- Lifts the needle of a small glue valve by air. A spring and air from above close it.
- Heights are from the cylinder floor, valve shut.
- Cylinder: 20 mm bore up to 32 mm, in anodised aluminium.
- Opening air enters at the floor through a hole that reaches up to 4 mm. Closing air enters at 37 mm.
- Needle: 3 mm, from below on the axis, threaded M3 over its top 6 mm, ending at 18 mm.
- Spring: 12 mm outside, 9.2 mm inside. Its lower end must sit at 22 mm.
- A 3 mm stop on the axis, at 34 mm, must end the stroke after 2 mm.
- Air to 7 bar. About 275 N passes into the needle on closing, and up to 150 N onto the stop.
- 300 a year.

A round part with a seal, a thread and a stem comes off the lathe whole. Brass C360 cuts cleanly and slides well in an anodised bore.

The skirt is 19.9 mm, 0.1 under the bore, and 10 mm long to keep it from tipping. It stands from 12 to 22 mm above the floor, clear of the opening port. A groove 2 mm wide and 17.5 mm across takes a 17.5 x 1.5 O-ring, squeezed from 1.5 to 1.25 mm. The lower edge is tapered so that the piston enters the bore easily.

The top of the skirt is the spring's seat. From it an 8.4 mm stem rises 10 mm, guides the spring from inside with 0.4 mm all round, and meets the stop after 2 mm. 150 N on the stop's 3 mm face is 21 MPa.

The M3 thread is 7 mm deep, so all 6 mm of the needle's thread engages. Stem, skirt and groove are cut in one chucking.

The model, in FreeCAD:

```python
"""Piston, shown with the valve shut. z = 0 is 78 mm below the cylinder floor."""

import FreeCAD as App
import Part
from FreeCAD import Vector

Z = Vector(0, 0, 1)
PITCH = {3: 0.5, 4: 0.7, 5: 0.8, 6: 1.0, 8: 1.25}


def both(half, middle=0):
    return (middle - half, middle + half)


BORE_D = 20
NEEDLE_D = 3
PISTON_Z, PISTON_STEM, STEM_D, NEEDLE_TOP = (90, 100), 110, 8.4, 96
GLAND_W = 2
GLAND_DEPTH = 1.25


def pad(us, vs):
    return [(us[0], vs[0]), (us[1], vs[0]), (us[1], vs[1]), (us[0], vs[1])]


def turned(profile):
    """Revolves (radius, z) corners about z."""
    points = [Vector(r, 0, z) for r, z in profile]
    face = Part.Face(Part.makePolygon(points + points[:1]))
    return face.revolve(Vector(0, 0, 0), Z, 360)


def tap_drill(d, pitch):
    return round(d - pitch + 0.001, 1)


def blind_thread(d, point, way, depth, pitch=None):
    pitch = pitch or PITCH[d]
    thread = Part.makeCylinder(d / 2, depth, point, way)
    core = Part.makeCylinder(tap_drill(d, pitch) / 2, depth + 2 * pitch, point, way)
    return [thread, core]


def solid_of(profile):
    return [(0, profile[0][1]), *profile, (0, profile[-1][1])]


PISTON = [(BORE_D / 2 - 0.55, PISTON_Z[0]), (BORE_D / 2 - 0.05, PISTON_Z[0] + 1), (BORE_D / 2 - 0.05, PISTON_Z[1]),
          (STEM_D / 2, PISTON_Z[1]), (STEM_D / 2, PISTON_STEM - 0.5), (STEM_D / 2 - 0.5, PISTON_STEM)]
PISTON_GLAND = both(GLAND_W / 2, sum(PISTON_Z) / 2)

part = turned(solid_of(PISTON))
part = part.cut(turned(pad((BORE_D / 2 - GLAND_DEPTH, BORE_D), PISTON_GLAND)))
for tool in blind_thread(NEEDLE_D, Vector(0, 0, PISTON_Z[0]), Z, NEEDLE_TOP - PISTON_Z[0] + 1):
    part = part.cut(tool)

result = part.removeSplitter()
Part.show(result)
```
